Some modellers want to trim a control surface's throw more finely than a row of holes allows. For them we pack a servo arm whose link can be clamped at any radius between 6 and 7 mm, on either side of the shaft.

The link is a ball on an M2 bolt, with a nut 4 mm across flats. The nut sits on the servo's side, where no spanner reaches. The arm fits a shaft with a 21-tooth spline, 4.8 mm over the tips, 4.25 mm at the roots and 2.5 mm long, including a 0.5 mm relief at the foot and a 0.35 mm chamfer at the tip. An M2 x 4 screw with a 4 mm head holds it; the shaft's thread is 5 mm deep. The case lies 4 mm below the shaft's tip.

Stall torque is 0.34 N m. Outdoor use, 100,000 a year.

At the smallest radius a stall pulls on the link with about 0.34 N m / 5.55 mm = 61 N, so I make a thick bar, 22 x 7.2 x 6.4 mm, moulded in PA6-GF30.

At each side a 2.2 mm slot lets the bolt slide, and the link can stand anywhere from 5.55 to 7.35 mm. Below it a pocket 4.2 mm wide holds the nut by its flats, so no spanner is needed. 3.9 mm of material remains between nut and ball for clamping.

The splined socket is 2.5 mm deep, in a bridge 6.4 mm long between the pockets. A channel 0.8 mm deep along the servo's side cuts across the socket's mouth, and the shaft's chamfer takes another 0.35 mm, so the spline's full teeth are gripped all round on only 1.35 mm.

The full height would be too much for a 4 mm screw. A notch 3 mm deep across the top lets its head down, leaving 0.9 mm of floor and 3.1 mm of screw in the shaft.

CAD program (build123d, mm):

```python
"""Adjustable arm. A thick arm whose link can be set at any radius from 5.55 to 7.35. z = 0 faces the servo; the horn screw's head lies in the notch."""

import math
from build123d import *

DRAFT, SHUT_OFF = 0.6, 3
LEAD_IN = 0.3
SPLINE_D = 4.8
SPLINE_ROOT_D = 4.25
SPLINE_TEETH = 21
SPLINE_LAND, SPLINE_ROOT_LAND, SPLINE_CHAMFER = 0.12, 0.05, 0.35  # the lands that a 90 deg knurl leaves
SPLINE_RELIEF_D = 4.2
HORN_SOCKET_L, HORN_GRIP = 2.5, 0.03  # the sockets push onto the spline
HORN_SCREW_HOLE_D = 2.4
ARM, ARM_R, ARM_NOTCH = (22, 7.2, 6.4), 2.8, (7.4, 3)
ARM_CHANNEL, ARM_CHANNEL_DEPTH = (19.4, 4.2), 0.8  # as wide as an M2 nut
ARM_BRIDGE, ARM_FLOOR, ARM_SLOT, ARM_SLOT_R = 6.4, 3.9, (3.9, 2.2), 6.45  # between its two pockets, under them, and the slots for an M2 ball link


def level(z):
    return Plane.XY.offset(z)


def lean(height, angle=DRAFT):
    """How far a drafted wall leans over that height."""
    return abs(height) * math.tan(math.radians(angle))


def post(at, radius, root_z, end_z, angle=DRAFT):
    """A drafted round boss or core pin with that radius at its end, thicker toward its root."""
    height = end_z - root_z
    return Solid.make_cone(radius + lean(height, angle), radius, abs(height), Plane((*at, root_z), x_dir=(1, 0, 0), z_dir=(0, 0, height)))


def mouth(at, d, z, way, size=LEAD_IN):
    """The lead-in of a hole that opens at z and runs that way (1 up, -1 down)."""
    return post(at, d / 2, z, z + way * size, 45)


def spline_outline(grip=0):
    """The V serration; with grip, that of a socket which is so much smaller across."""
    tip_r, root_r, step = (SPLINE_D - grip) / 2, (SPLINE_ROOT_D - grip) / 2, 2 * math.pi / SPLINE_TEETH
    land, root = SPLINE_LAND / SPLINE_D, SPLINE_ROOT_LAND / SPLINE_ROOT_D
    tooth = ((root_r, root - step / 2), (tip_r, -land), (tip_r, land), (root_r, step / 2 - root))
    with BuildSketch() as outline:
        Polygon(*[(r * math.cos(k * step + turn), r * math.sin(k * step + turn)) for k in range(SPLINE_TEETH) for r, turn in tooth], align=None)
    return outline.sketch


def horn_socket():
    """The splined socket with its lead-in; it opens at z = 0 and runs up."""
    with BuildPart() as socket:
        extrude(spline_outline(HORN_GRIP), amount=HORN_SOCKET_L)
        add(mouth((0, 0), SPLINE_RELIEF_D, 0, 1, SPLINE_CHAMFER))
    return socket.part


length, width, depth = ARM
with BuildPart() as arm:
    with BuildSketch():
        RectangleRounded(length, width, ARM_R)
    extrude(amount=depth, taper=DRAFT)
    with BuildSketch(Plane.XZ) as notch:
        with Locations((0, depth)):
            Trapezoid(*ARM_NOTCH, 90 - SHUT_OFF, align=(Align.CENTER, Align.MIN), rotation=180)
        fillet(notch.vertices().group_by(Axis.Y)[0], 1)
    extrude(amount=width, both=True, mode=Mode.SUBTRACT)
    with BuildSketch() as channel:
        RectangleRounded(*ARM_CHANNEL, ARM_R / 2)
    extrude(amount=ARM_CHANNEL_DEPTH, mode=Mode.SUBTRACT)

    # Splined socket and screw hole; at each side a pocket that keeps the link's nut from turning, and a slot for its bolt
    add(horn_socket(), mode=Mode.SUBTRACT)
    Hole(HORN_SCREW_HOLE_D / 2)
    with BuildSketch(level(ARM_CHANNEL_DEPTH)):
        add(channel.sketch)
        Rectangle(ARM_BRIDGE, width, mode=Mode.SUBTRACT)
    extrude(amount=depth - ARM_FLOOR - ARM_CHANNEL_DEPTH, taper=DRAFT, mode=Mode.SUBTRACT)
    with BuildSketch(level(depth)):
        with PolarLocations(ARM_SLOT_R, 2):
            SlotOverall(*ARM_SLOT)
    extrude(amount=-ARM_FLOOR, taper=DRAFT, mode=Mode.SUBTRACT)

result = arm.part
```
